Sensing element of a 63 mm dial vacuum gauge: vacuum inside it must move a link. Positions are from the pointer's axis, seen from the front.

- Between room pressure and -100 kPa, move the link's pin (20.7 mm right, 1.3 up) about 2.0 mm downward, and spring back, 100,000 times.
- Root: a straight, round-ended pocket, 11.7 x 2.0 mm and about 3.2 deep, long side fore and aft. Its floor is 3.9 mm left, 25.0 below; it opens to the left, rising 18°.
- Tip: a plate carrying the pin, 0.6 mm thick and 11 wide, edge-on to the dial. It enters the tube's end at 24.5 mm right, 6.9 up, and runs 3.5 mm in, up and to the left at 63° to the horizontal. It has a 1.1 mm hole 1.5 mm inside.
- Both joints vacuum-tight.
- Room: 30 mm radius, 7 mm to front and back of the pocket's centre.
- Air, oil mist, -50 to +60 °C. 50,000 a year.

A flat oval tube bent into a C curls tighter when it is emptied, and it does so in the plane of the dial. The section is 11.5 x 1.8 mm with a 0.15 mm wall, bent to 25 mm radius over 225 degrees. I estimate a curl of 1.7% of the arc, or 3.8 degrees. The pin lies 30.3 mm from the centre of that curl, so it moves 30.3 x 0.0665 = 2.0 mm. The wall should see about 90 MPa. Curl and life both need testing.

Phosphor bronze springs well and takes solder. The tube is flattened, rolled to the arc and stress relieved.

Both ends are straight. The root's 4 mm fits the straight pocket with 0.1 mm of solder gap. At the tip, the last 3 mm is pinched to 1.0 mm outside, which leaves 0.05 mm on each face of the plate. Two dimples, 0.25 mm deep, reach into the plate's hole and lock it while the solder runs.

The model, in CadQuery:

```python
"""Bourdon tube."""

from math import cos, radians, sin
import cadquery as cq

TUBE_R, TUBE_START, TUBE_ARC, TUBE_ROOT, TUBE_TIP = 25, 252, 225, 4, 5
TUBE_W = 11.5
TUBE_H = 1.8
TUBE_WALL = 0.15
PINCH_W, PINCH_L, PINCH_GAP = 11.7, 3, 0.05  # the free end, closed in a die round the tip piece
DIMPLE_R = 0.5
DIMPLE_H = 0.25
LEVER_T = 0.6


def radial(r, angle):
    return cq.Vector(r * cos(radians(angle)), r * sin(radians(angle)), 0)


TIP_ANGLE = TUBE_START - TUBE_ARC
ROOT_END = radial(TUBE_R, TUBE_START) + radial(TUBE_ROOT, TUBE_START + 90)


def section(origin, angle):
    """A workplane across the tube: x along the tube's width, y towards the centre of the arc."""
    return cq.Workplane(cq.Plane(origin=origin, xDir=(0, 0, 1), normal=radial(1, angle - 90)))


def tube_form(inset, pinched):
    """The room within the tube's outer skin (inset 0) or its inner skin (inset TUBE_WALL)."""
    oval = (TUBE_W - 2 * inset, TUBE_H - 2 * inset)
    mouth = (PINCH_W - 2 * inset, LEVER_T + 2 * (PINCH_GAP + TUBE_WALL - inset)) if pinched else oval
    end = section(radial(TUBE_R, TIP_ANGLE), TIP_ANGLE)

    root = section(ROOT_END, TUBE_START).slot2D(*oval).extrude(TUBE_ROOT)
    arc = (
        section(radial(TUBE_R, TUBE_START), TUBE_START)
        .slot2D(*oval)
        .revolve(TUBE_ARC, (0, TUBE_R, 0), (-1, TUBE_R, 0))
    )
    throat = (
        end.slot2D(*oval)
        .workplane(offset=TUBE_TIP - PINCH_L)
        .slot2D(*mouth)
        .loft(ruled=True)
    )
    tip = end.workplane(offset=TUBE_TIP - PINCH_L).slot2D(*mouth).extrude(PINCH_L)
    form = root.union(arc).union(throat).union(tip)

    if pinched:
        y = mouth[1] / 2 + DIMPLE_R + inset - DIMPLE_H
        dimples = (
            end.workplane(offset=TUBE_TIP - PINCH_L / 2)
            .pushPoints([(0, -y), (0, y)])
            .sphere(DIMPLE_R + inset)
        )
        form = form.cut(dimples)
    return form


pinched = True

result = tube_form(0, pinched).cut(tube_form(TUBE_WALL, pinched))
```
